The skids of a 20 kg drone are thin carbon tubes with open, sharp ends. Each end needs a foot, and the aircraft stands on these four feet alone.

Requirements, measured from the tube's end and axis:

- Tube: 16 mm outside, 1 mm wall, 412 mm long, cut square.
- A fitting in the middle of the skid, 37 mm long, reaches 10 mm below the axis. It must clear the ground when the aircraft stands.
- Load: 48 N standing, 145 N in a hard landing.
- It must stay on when dragged over grass or gravel, yet be replaceable by hand.
- It must close the tube against water and mud.
- Sun, rain and frost; 600 a year.

A rubber foot does all of this in one piece: it grips, cushions and seals. EPDM stands sun and frost. At 600 a year a simple two-part press mould pays.

The outside is 24 mm, which lifts the tube's axis 12 mm and leaves the middle fitting 2 mm off the ground before anything bends. That also gives about 4 mm of rubber under the tube.

When the aircraft stands, each half of the skid bends from the fitting by 48 × 178³ / (3 × 70,000 × 1330) = 1.0 mm, with 70 GPa for the carbon and the load 10 mm in from the tube's end. The rubber gives about 0.4 mm more, so the fitting still clears flat ground by about half a millimetre. In a hard landing the skid bends three times as far, and the fitting touches.

The bore is 15.5 mm, so it stretches 0.5 mm over the tube. With 22 mm of grip it holds without glue and still pulls off by hand. A 4 mm end wall closes the tube. The outer end is rounded by 4 mm so that it rides over gravel, and the rim by 2 mm so that it doesn't catch when dragged back. The mould parts where the rim begins to round.

The part in CadQuery (millimetres):

```python
"""Skid cap. Its closed end lies at z = 0; the tube runs along z, and its end rests at z = 4."""

import cadquery as cq

SKID_D = 16
CAP_D, CAP_L, CAP_END, CAP_RIM = 24, 26, 4, 2
CAP_BORE = SKID_D - 0.5  # the rubber is stretched over the skid

cap = (
    cq.Workplane("XZ")
    .moveTo(0, 0)
    .lineTo(CAP_D / 2 - 4, 0)
    .tangentArcPoint((4, 4))
    .lineTo(CAP_D / 2, CAP_L - CAP_RIM)
    .tangentArcPoint((-CAP_RIM, CAP_RIM))
    .lineTo(CAP_BORE / 2 + 0.6, CAP_L)
    .tangentArcPoint((-0.6, -0.6))
    .lineTo(CAP_BORE / 2, CAP_END)
    .lineTo(0, CAP_END)
    .close()
    .revolve(360, (0, 0), (0, 1))
)

result = cap
```
